The long window in a gripper's front runs through two sheet covers that meet at mid-height. At each end of the window the covers need tying together, and the end of the fixed steel strip that closes the window needs hiding from paint dust.

Datum: the end of the window's cut, at mid-height, on the covers' front face.
- Window: 51 mm high.
- Threads behind the covers: M6, 13 mm back from the cut's end toward the beam's middle, 42 mm above and below mid-height. Button heads, 10.5 mm across.
- The strip turns inward 3 mm before the cut's end. It lies behind the covers' face and must stay free.
- A jaw carriage stops 34 mm short of the cut's end.
- The beam ends 37 mm beyond the cut.
- Load: only the covers' own spring and knocks in handling.
- 40 a year, alike for both ends.

A flat strap is enough here, since both covers share one front face. It is laser-cut from 2 mm 5052 sheet, like sheet covers in general, and coated.

It measures 27 × 98 mm. In height it spans both screws, with 7 mm beyond each, so a 10.5 mm head sits fully on the plate. Across the window it starts 20 mm before the cut's end and runs 7 mm past it. So it covers the place where the strip turns inward, and still leaves 14 mm to the carriage at the end of its travel.

The two 6.6 mm holes lie 7 mm from the edge that faces the carriage, not on the plate's centre line. The same screws hold plate and covers on the frame. The plate has no top or bottom, so turned half round it fits the other end. The corners are rounded by 1 mm.

The part in build123d (millimetres):

```python
"""Bridge plate.

The origin is midway between the screws, on the covers' front face: 13 mm from the cut's end, toward the beam's middle.
x runs toward the beam's middle, y up or down the beam's front, z out from the covers.
"""

from build123d import *

CLEARANCE = {3: 3.4, 4: 4.5, 5: 5.5, 6: 6.6, 8: 9, 10: 11}
SHEET = 2
WINDOW_X = 480
BRIDGE_W, BRIDGE_H, BRIDGE_SCREW_Z = 27, 98, 42
PROFILE_L = 954
END_T = 20
END_X = PROFILE_L / 2 + END_T / 2


def both(*sizes):
    return [way * size for size in sizes for way in (-1, 1)]


with BuildPart() as part:
    with BuildSketch():
        with Locations((END_X - WINDOW_X - BRIDGE_W / 2, 0)):
            RectangleRounded(BRIDGE_W, BRIDGE_H, 1)
        with Locations([(0, z) for z in both(BRIDGE_SCREW_Z)]):
            Circle(CLEARANCE[6] / 2, mode=Mode.SUBTRACT)
    extrude(amount=SHEET)

result = part.part
```
